- What it does: holds the throttle's servo and the ignition box ahead of an aircraft's firewall.
- It lies between a 4 mm frame (aft face x 1,111.5, which can be slotted) and the firewall (forward face x 1,255, which can't). Its underside is at z 336.
- The body leaves 120 mm each side of the centreline at the frame and 65 mm at the firewall.
- Servo: case 40.4 x 20 mm, standing upright and hanging through the tray by its ears; M3 screws on 49.5 x 10 mm; middle at x 1,154.9, y 8. It pushes fore and aft with up to 119 N.
- Ignition box: 62 x 32 mm, 130 g, centred at x 1,150, y 46.
- Ignition leads come from above and leave through a 26 mm hole in the firewall at y 0, z 274.
- Engine vibration and petrol vapour.
- Annual quantity: 80.

Everything here mounts on one flat level, so I use a plywood plate cut by laser, 4 mm thick to hold the servo's screws against vibration.

In plan it tapers with the body, from 164 mm wide at the frame to 104 mm at the firewall. One 40 mm tab goes through the frame. The firewall end is plain and butts on with glue, as no slot is allowed there.

The servo's window is 40.9 x 20.5 mm, a quarter of a millimetre clear on each side, so the ears and their four screws take the 119 N. Those holes are 3.4 mm, for M3 screws with nuts below; threads in wood would work loose.

The ignition box stands beside the servo on solid wood, about 12 mm from the window. Behind both, a 44 x 30 mm slot lets the leads drop to the firewall's hole. It leaves 11 mm of wood at the glued edge.

The model, in build123d:

```python
"""Engine tray. x runs aft from the aircraft's nose and y to the right from its centreline; z = 0 is the tray's underside, at the aircraft's z 336."""

from build123d import *

PLY = 4
CLEAR = {3: 3.4, 4: 4.5, 5: 5.5, 6: 6.6}  # clearance holes
LEG_X, LEG_W = (610, 1080), 55
FIREWALL_X = 1255
REAR_LEG_FRAME_X = LEG_X[1] + LEG_W / 2
TAB_W = 40
ENGINE_TRAY_HALF = (82, 52)
SERVO_CASE = (40.4, 20)
SERVO_AXIS = 10.1
SERVO_HOLES = (49.5, 10)
SERVO_MID = SERVO_AXIS - SERVO_CASE[0] / 2
THROTTLE_AT = (1372, 8)
THROTTLE_SERVO_X = 1165


def corners_of(width, height):
    return [(x * width / 2, y * height / 2) for x in (-1, 1) for y in (-1, 1)]


def plate(thick, outline, *cutouts):
    """A flat piece: its outline less the cut-outs."""
    with BuildPart() as piece:
        with BuildSketch():
            add(outline)
            for cutout in cutouts:
                add(cutout, mode=Mode.SUBTRACT)
        extrude(amount=thick)
    return piece.part


def holes(diameter, places):
    with BuildSketch() as circles:
        with Locations(*places):
            Circle(diameter / 2)
    return circles.sketch


def tray_outline(x0, x1, half, tabs=(True, True), rear_half=None):
    """A tray between two frames, with a tab at each end that tabs marks as True."""
    with BuildSketch() as outline:
        Polygon((x0, -half), (x1, -(rear_half or half)), (x1, rear_half or half), (x0, half), align=None)
        with Locations(*[(x, 0) for x, tab in zip((x0, x1), tabs) if tab] or [((x0 + x1) / 2, 0)]):
            Rectangle(2 * PLY, TAB_W)
    return outline.sketch


def slots(length, width, places, turn=0):
    with BuildSketch() as outline:
        with Locations(*places):
            SlotOverall(length, width, turn)
    return outline.sketch


def servo_holes():
    return [(SERVO_MID + x, y) for x, y in corners_of(*SERVO_HOLES)]


x, y = THROTTLE_SERVO_X, THROTTLE_AT[1]
with BuildSketch() as servo_window:
    with Locations((x + SERVO_MID, y)):
        Rectangle(SERVO_CASE[0] + 0.5, SERVO_CASE[1] + 0.5)
outline = tray_outline(REAR_LEG_FRAME_X + PLY, FIREWALL_X, ENGINE_TRAY_HALF[0], (True, False), ENGINE_TRAY_HALF[1])

result = plate(PLY, outline, servo_window.sketch, holes(CLEAR[3], [(x + u, y + v) for u, v in servo_holes()]), slots(44, 30, [(1222, 0)]))
```
